This cover closes a filament extruder's gearbox at z 12.5, from the centre of the motor's face (x right, y up, z forward), under two M3 screws at (±15.5, 15.5) with flush heads. It holds an 8 x 2.5 mm bearing at (-2.8, 13.2) ending at z 21.55 (end float 0.15), and 3 mm pins at (13, -2.5) and (-10, -4.6), reaching z 20.2 and 16.5, and guides 1.75 mm filament down x 2.3, z 15.7 between two 11 mm rollers at y 13.2, through a 5.03 x 6.5 mm bush above and a 4 mm tube below that ends at y 6.7. A 7 mm spring presses right with up to 147 N on a seat at x -6.6, y 5, z 9.6, round a 3.7 mm screw that slides through the seat; a lever at x 9.2 swings 3 degrees through the roof, and its ear round the idler's pin, 3 mm in radius at (7.2, 13.2), reaches z 20.9; carriage screws enter both sides 3.5 mm at (y 14, z 16.6) and (y -4.3, z 18.6); 100,000 a year.

The filament's line decides this casting. Bush bore, 2 mm path and tube seat are drilled in line, in a jig, after casting in aluminium A380. The roof is only 1.8 mm thick, so a cone 4 mm high brings the bush's grip to 5.9 mm. Below the rollers a narrow guide rises between them, with a mouth of about 2.8 mm to catch the filament's tip. The tube's seat is 3.95 mm and ends at y 7, so the tube is held lightly and has 0.3 mm to spare.

The spring's seat lies behind the joint, so a post reaches back to it from the front wall. At 9.7 mm from that wall, 147 N bends its 3.2 mm thickness with about 120 MPa, against a yield of 160; a web to the filament's guide helps it.

The screw heads sink 3 mm into counterbores, on pads 2.4 mm thick. The pins run in 3.05 mm holes, so the cover slides on by hand.

The part in build123d (millimetres):

```python
"""Front housing."""

from math import radians, sqrt, tan
from build123d import *

SIDE = 42
CORNER = 4
BOLT_PITCH = 31
HALF, BOLT = SIDE / 2, BOLT_PITCH / 2
M3 = 3
M3_CORE = 2.5
M3_CLEAR = 3.4
THREAD_MOUTH = 3.4
HEAD_H = 3
COUNTERBORE_D = 6.3
PIVOT_PIN = 18
IDLER_PIN = 14
DOWEL = 8
PIN_DRILL_D = 2.8
PIN_RUN_D = 3.05
PIN_ROOM = 0.3
DRILL_POINT, PAST_TOOL = 140, 0.8  # a blind hole is drilled deeper than it is reamed or tapped
LEAD_IN = 0.2
MODULE, WHEEL_TEETH = 0.5, 42
WHEEL_X = -2.8
PINION_TEETH = 12
CENTRES = MODULE * (PINION_TEETH + WHEEL_TEETH) / 2
ROLLER_Y = sqrt(CENTRES**2 - WHEEL_X**2)
COUPLING_TEETH = 20
BEARING_D = 8
BEARING_W = 2.5
FRONT_BEARING_Z, RELIEF_D = 19.05, 6.6
END_FLOAT = 0.15
ROLLER_PITCH = MODULE * COUPLING_TEETH
FILAMENT_X, FILAMENT_Z = 2.3, 15.7  # in the middle of the nip when filament is loaded
IDLER_X = WHEEL_X + ROLLER_PITCH
FRONT_SEAT_Z = FRONT_BEARING_Z + BEARING_W + END_FLOAT
PLATE, SPLIT, DEPTH = 2.2, 12.5, 23
UNDERSIDE, EDGE, SEAM = -7.8, 0.4, 0.2
GROOVE_Y, GROOVE_MOUTH, GROOVE_FLOOR, GROOVE_DEPTH, GROOVE_R = 5, 12, 5, 4, 2
SLOT_LEFT = -12.6
SLOT_FRONT = 6.5
WINDOW_FRONT, NOTCH_W = 21.4, 7.5
CONE_D, CONE_TOP_D, CONE_H, CONE_FOOT = 11, 8, 4, 0.7
RECESS_W, RECESS_H, RECESS_Y, RECESS_DEPTH, RECESS_R = 18, 10.5, 2, 1.2, 2
UPPER_HOLE_Y, LOWER_HOLE_Y = 14, -4.3
UPPER_HOLE_Z = 16.6
LOWER_HOLE_Z = 18.6
SIDE_TAP, PAD_TAP = 5.2, 4.6  # through the wall, and blind beside the pivot pin, for screws that reach 3.5 mm in; the right side has the same holes
FRONT_HOLES = [(UPPER_HOLE_Y, UPPER_HOLE_Z), (LOWER_HOLE_Y, LOWER_HOLE_Z)]
DRAFT, OUTER_DRAFT, STOCK = 2, 1, 0.3
WALL, CEILING, FRONT_WALL_Z, ROOM_R, ROOT_R = 1.6, 19.2, 19.3, 1, 0.5
ROOM_X, CHANNEL = 14.7, 2.1  # the side wall, and how closely it wraps the long screw's shank
ROOM = [(17.4, UNDERSIDE + WALL), (17.4, -1), (ROOM_X, 1.7), (ROOM_X, BOLT - CHANNEL), (BOLT + CHANNEL, BOLT - CHANNEL),
        (BOLT + CHANNEL, BOLT + CHANNEL), (BOLT, BOLT + CHANNEL), (ROOM_X, CEILING)]  # right half
BOSS_D = 5.6
HEAD_PAD_Z, HEAD_PAD_IN = 17.6, 12.3  # a pad in each upper corner carries the long screw's head
PIVOT, DOWEL_AT = (13, -2.5), (-10, -4.6)
PIVOT_FRONT = 16.5
PAD_TOP = 2.2
GUIDE_W, GUIDE_SHOULDER, GUIDE_NOSE_W, GUIDE_NOSE, GUIDE_CORE = 6.4, 7.5, 3, 9.4, 11.5
GUIDE_MOUTH, GUIDE_MOUTH_D = 9.7, 3.2  # leads the filament's tip in
SEAT_X, POST_T, POST_TOP, POST_H, POST_END, POST_HOLE_D = -6.6, 3.2, 8.4, 7.6, 6.9, 3.9  # the spring's post
POST_FALL = 1.2  # its top falls away under the drive roller's coupling teeth
WINDOW_FLOOR, ROOF_CUT = CEILING + 0.1, CEILING - 1
LIP_Y = 20.1
LEVER_X = 9.2
LEVER_T = 3.5
STROKE, PLAY = 3, 0.15  # 3 degrees open the rollers from 1.4 to 2.2 mm
EAR_R = 3
EAR_BACK = 6.4
EAR_STEP = 0.5
EAR_ROOM = 0.4
IDLER_PIN_Z = EAR_BACK + EAR_STEP
EAR_FRONT = IDLER_PIN_Z + IDLER_PIN
WINDOW_RIGHT = LEVER_X + LEVER_T + (HALF - PIVOT[1]) * tan(radians(STROKE))
TENSION_Z = 9.6
BUSH_D = 5
BUSH_LENGTH = 6.5
TUBE_D = 4
PATH_D = 2
TUBE_SEAT_D = 3.95
TUBE_PASS_D = 4.2
TUBE_TOP = 7
RISING = (Align.CENTER, Align.CENTER, Align.MIN)
HANGING = (Align.CENTER, Align.CENTER, Align.MAX)
WHEEL_AT = (WHEEL_X, ROLLER_Y)
UPPER_BOLTS = [(-BOLT, BOLT), (BOLT, BOLT)]
FRONT_PINS = [(DOWEL_AT, SPLIT, SPLIT + DOWEL / 2 + PIN_ROOM), (PIVOT, PIVOT_FRONT, PLATE + PIVOT_PIN + PIN_ROOM)]
FILAMENT = Plane((FILAMENT_X, 0, FILAMENT_Z), x_dir=(1, 0, 0), z_dir=(0, 1, 0))
TENSION = Plane((0, GROOVE_Y, TENSION_Z), x_dir=(0, 0, 1), z_dir=(1, 0, 0))


def motor_outline():
    with BuildSketch() as shape:
        Rectangle(SIDE, SIDE)
        chamfer(shape.vertices(), CORNER)
    return shape.sketch


def side_planes(holes, sides=(-1, 1)):
    """The mouths of holes (y, z) in the left and right faces, looking outward."""
    return [Plane((side * HALF, y, z), z_dir=(side, 0, 0)) for side in sides for y, z in holes]


def side_taps(holes):
    """The mounting threads of a housing: (mouth, depth)."""
    return [(mouth, PAD_TAP if mouth.origin.X > 0 and mouth.origin.Y < PAD_TOP else SIDE_TAP) for mouth in side_planes(holes)]


def housing_outline():
    with BuildSketch() as shape:
        add(motor_outline())
        split(bisect_by=Plane.XZ.offset(-UNDERSIDE), keep=Keep.BOTTOM)
    return shape.sketch


def side_groove(side):
    with BuildSketch() as shape:
        mouth, floor = GROOVE_MOUTH / 2, GROOVE_FLOOR / 2
        points = [(HALF + 1, -mouth), (HALF + 1, mouth), (HALF, mouth), (HALF - GROOVE_DEPTH, floor), (HALF - GROOVE_DEPTH, -floor), (HALF, -mouth)]
        Polygon(*[(side * x, GROOVE_Y + side * y) for x, y in points], align=None)
        fillet(shape.vertices().group_by(lambda v: abs(v.X))[0], GROOVE_R)
    return shape.sketch


def room(floor, root=ROOT_R, ribs=()):
    """The inside of a housing, round the dowel's boss and any ribs, drafted from the split down to its floor."""
    with BuildPart() as shape:
        with BuildSketch(Plane.XY.offset(SPLIT)) as outline:
            Polygon(*ROOM, *[(-x, y) for x, y in reversed(ROOM)], align=None)
            with Locations(DOWEL_AT):
                Circle(BOSS_D / 2, mode=Mode.SUBTRACT)
            for rib in ribs:
                add(rib, mode=Mode.SUBTRACT)
            fillet(outline.vertices(), ROOM_R)
        extrude(amount=floor - SPLIT)
        draft(shape.faces().filter_by(Plane.XY, reverse=True), Plane((0, 0, SPLIT), z_dir=(0, 0, floor - SPLIT)), DRAFT)
        if root:
            fillet(shape.edges().filter_by_position(Axis.Z, floor - 0.01, floor + 0.01), root)
    return shape.part


def boss(at, diameter, top, foot):
    """A drafted round boss, of that diameter at its top."""
    with BuildPart() as shape:
        with BuildSketch(Plane((*at, foot), z_dir=(0, 0, top - foot))):
            Circle(diameter / 2 + abs(top - foot) * tan(radians(DRAFT)))
        extrude(amount=abs(top - foot), taper=DRAFT)
    return shape.part


def pivot_pad():
    """The seat of the pivot pin and the lever's thrust face, run into the lower right corner."""
    with BuildSketch() as pad:
        with Locations((PIVOT[0] - BOSS_D / 2, PAD_TOP)):
            Rectangle(2 * BOSS_D, 2 * BOSS_D, align=(Align.MIN, Align.MAX))
    return pad.face()


def head_pads():
    """Blocks under the heads of the two upper screws, run into the side walls and the roof; the room cuts them to height, and the right one ends beside the lever's stroke."""
    with BuildPart() as pads:
        with BuildSketch(Plane.XY.offset(PIVOT_FRONT)):
            with Locations((HEAD_PAD_IN, HEAD_PAD_IN)):
                RectangleRounded(BOSS_D, CEILING + ROOM_R - HEAD_PAD_IN, ROOM_R, align=Align.MIN)
        extrude(amount=FRONT_WALL_Z - PIVOT_FRONT, taper=-2 * DRAFT)
        mirror(about=Plane.YZ)
        Box(WINDOW_RIGHT + SEAM, HALF, DEPTH, align=Align.MIN, mode=Mode.SUBTRACT)
    return pads.part


def ear_outline(radius, travel=0):
    """An ear round the idler's pin, square toward the lever; with travel, the room that it swings in."""
    with BuildSketch() as ear:
        with Locations((IDLER_X, ROLLER_Y)):
            Circle(radius)
            Rectangle(radius + travel, 2 * radius, align=(Align.MIN, Align.CENTER))
        fillet(ear.vertices().group_by(Axis.X)[-1], ROOM_R)
    return ear.sketch


def point_length(diameter):
    return diameter / 2 / tan(radians(DRILL_POINT / 2))


def blind_hole(diameter, depth, drill, mouth=None):
    """A reamed or tapped hole below z = 0, with the drilled end under it."""
    start = [(mouth / 2, 0), (diameter / 2, (diameter - mouth) / 2)] if mouth else [(diameter / 2, 0)]
    floor = depth + PAST_TOOL
    with BuildPart() as hole:
        with BuildSketch(Plane.XZ):
            Polygon((0, 0), *start, (diameter / 2, -depth), (drill / 2, -depth), (drill / 2, -floor), (0, -floor - point_length(drill)), align=None)
        revolve(axis=Axis.Z)
    return hole.part


def front_outside():
    with BuildPart() as body:
        with BuildSketch(Plane.XY.offset(SPLIT)):
            add(housing_outline())
            for side in (-1, 1):
                add(side_groove(side), mode=Mode.SUBTRACT)
        extrude(amount=DEPTH - SPLIT)
        chamfer(body.edges().group_by(Axis.Z)[-1].group_by(Axis.Y)[1:], EDGE)
        # recess with walls at 45 degrees
        for inset in (0, RECESS_DEPTH):
            with BuildSketch(Plane.XY.offset(DEPTH - inset)):
                with Locations((0, RECESS_Y)):
                    RectangleRounded(RECESS_W - 2 * inset, RECESS_H - 2 * inset, RECESS_R - inset)
        loft(ruled=True, mode=Mode.SUBTRACT)
    return body.part


def lever_window():
    with BuildPart() as window:
        with Locations((LEVER_X, ROOF_CUT, SPLIT)):
            Box(WINDOW_RIGHT + SEAM - LEVER_X, HALF - ROOF_CUT, FRONT_WALL_Z - SPLIT, align=Align.MIN)
        with Locations((LEVER_X, WINDOW_FLOOR, SPLIT)):
            Box(WINDOW_RIGHT + SEAM - LEVER_X, HALF - WINDOW_FLOOR, WINDOW_FRONT - SPLIT, align=Align.MIN)
    return window.part


def post_outline():
    with BuildSketch() as post:
        with Locations((SEAT_X, POST_TOP)):
            Polygon((0, 0), (0, -POST_H), (POST_T, -POST_H), (POST_T, -POST_FALL), align=None)
    return post.sketch


def front_ribs():
    """The filament's guide, the spring's post, and the web between them."""
    guide = [(GUIDE_W / 2, UNDERSIDE), (GUIDE_W / 2, GUIDE_SHOULDER), (GUIDE_NOSE_W / 2, GUIDE_NOSE)]
    with BuildSketch() as ribs:
        with Locations((FILAMENT_X, 0)):
            Polygon(*guide, *[(-x, y) for x, y in reversed(guide)], align=None)
        add(post_outline())
        with Locations((SEAT_X, GROOVE_Y)):
            Rectangle(FILAMENT_X - SEAT_X, WALL, align=(Align.MIN, Align.MAX))
    return ribs.faces()


def inlet_core():
    return FILAMENT.location * boss((0, 0), BUSH_D - 3 * STOCK, ROOF_CUT, HALF + CONE_H)


def guide_core():
    return FILAMENT.location * boss((0, 0), TUBE_D - 4 * STOCK, UNDERSIDE + GUIDE_CORE, UNDERSIDE)


def front_casting():
    tongue_z = SLOT_FRONT + SEAM
    with BuildPart() as casting:
        add(front_outside())
        add(room(FRONT_WALL_Z, ribs=[*front_ribs(), pivot_pad()]), mode=Mode.SUBTRACT)
        add(head_pads())
        add(room(HEAD_PAD_Z, ribs=[*front_ribs(), pivot_pad()]), mode=Mode.SUBTRACT)
        add(room(PIVOT_FRONT, ribs=front_ribs()), mode=Mode.SUBTRACT)
        # the roof reaches back to the wheel
        with BuildSketch(Plane.YZ.offset(SLOT_LEFT + SEAM)):
            Polygon((CEILING, SPLIT), (CEILING + (SPLIT - tongue_z) * tan(radians(DRAFT)), tongue_z), (HALF, tongue_z), (HALF, SPLIT), align=None)
        extrude(amount=LEVER_X - SLOT_LEFT - SEAM)
        # inlet cone
        with Locations(FILAMENT.offset(HALF)):
            Cylinder(CONE_D / 2, CONE_FOOT, align=RISING)
        with Locations(FILAMENT.offset(HALF + CONE_FOOT)):
            Cone(CONE_D / 2, CONE_TOP_D / 2, CONE_H - CONE_FOOT, align=RISING)
        # the spring's post reaches into the rear housing
        with BuildSketch(Plane.XY.offset(SPLIT)) as post:
            add(post_outline())
            fillet(post.vertices(), ROOM_R)
        extrude(amount=POST_END - SPLIT, taper=OUTER_DRAFT)
        # window, rooms for the lever's cheeks, its front ear and the spring, and cored holes
        add(lever_window(), mode=Mode.SUBTRACT)
        with BuildSketch(Plane.XY.offset(FRONT_WALL_Z)):
            bevel = LIP_Y - ROOF_CUT
            Polygon((LEVER_X, LIP_Y), (LEVER_X - bevel, ROOF_CUT), (LEVER_X + bevel, ROOF_CUT), align=None)
        extrude(amount=SLOT_FRONT - FRONT_WALL_Z, taper=-OUTER_DRAFT / 2, mode=Mode.SUBTRACT)
        with BuildSketch(Plane.XY.offset(FRONT_WALL_Z - ROOT_R)):
            add(ear_outline(EAR_R + EAR_ROOM + PLAY, (ROLLER_Y - PIVOT[1]) * tan(radians(STROKE))))
        extrude(amount=EAR_FRONT + PIN_ROOM - FRONT_WALL_Z + ROOT_R, taper=DRAFT, mode=Mode.SUBTRACT)
        with Locations(TENSION.offset(-HALF)):
            Cylinder(NOTCH_W / 2, HALF + SLOT_LEFT, align=RISING, mode=Mode.SUBTRACT)
        add(boss(WHEEL_AT, BEARING_D - 2 * STOCK, FRONT_SEAT_Z, FRONT_WALL_Z), mode=Mode.SUBTRACT)
        add(boss(WHEEL_AT, RELIEF_D, FRONT_SEAT_Z + 0.2, FRONT_WALL_Z), mode=Mode.SUBTRACT)
        for at in UPPER_BOLTS:
            add(boss(at, COUNTERBORE_D - 2 * STOCK, FRONT_WALL_Z + WALL, DEPTH), mode=Mode.SUBTRACT)
        add(inlet_core(), mode=Mode.SUBTRACT)
        add(guide_core(), mode=Mode.SUBTRACT)
    return casting.part


with BuildPart() as housing:
    add(front_casting())
    with Locations((*WHEEL_AT, FRONT_SEAT_Z)):
        Cylinder(BEARING_D / 2, BEARING_W, align=HANGING, mode=Mode.SUBTRACT)
    with Locations(*[(*at, DEPTH) for at in UPPER_BOLTS]):
        CounterBoreHole(M3_CLEAR / 2, COUNTERBORE_D / 2, HEAD_H)
    for at, mouth, end in FRONT_PINS:
        with Locations(Plane((*at, mouth), z_dir=(0, 0, -1))):
            add(blind_hole(PIN_RUN_D, end - mouth, PIN_DRILL_D), mode=Mode.SUBTRACT)
    with Locations(FILAMENT.offset(HALF + CONE_H)):
        Hole(BUSH_D / 2, BUSH_LENGTH)
    with Locations(FILAMENT.offset(TUBE_TOP)):
        Cylinder(TUBE_SEAT_D / 2, TUBE_TOP - UNDERSIDE, align=HANGING, mode=Mode.SUBTRACT)
        Cone(TUBE_SEAT_D / 2, 0, point_length(TUBE_SEAT_D), align=RISING, mode=Mode.SUBTRACT)
    with Locations(FILAMENT.offset(UNDERSIDE)):
        Cone(TUBE_PASS_D / 2 + LEAD_IN, 0, TUBE_PASS_D / 2 + LEAD_IN, align=RISING, mode=Mode.SUBTRACT)
    with Locations(FILAMENT.offset(GUIDE_MOUTH)):
        CounterSinkHole(PATH_D / 2, GUIDE_MOUTH_D / 2, GUIDE_MOUTH - TUBE_TOP, 90)
    with Locations(TENSION.offset(SEAT_X)):
        Hole(POST_HOLE_D / 2, POST_T)
    for mouth, depth in side_taps(FRONT_HOLES):
        with Locations(mouth):
            add(blind_hole(M3, depth, M3_CORE, THREAD_MOUTH), mode=Mode.SUBTRACT)

result = housing.part
```
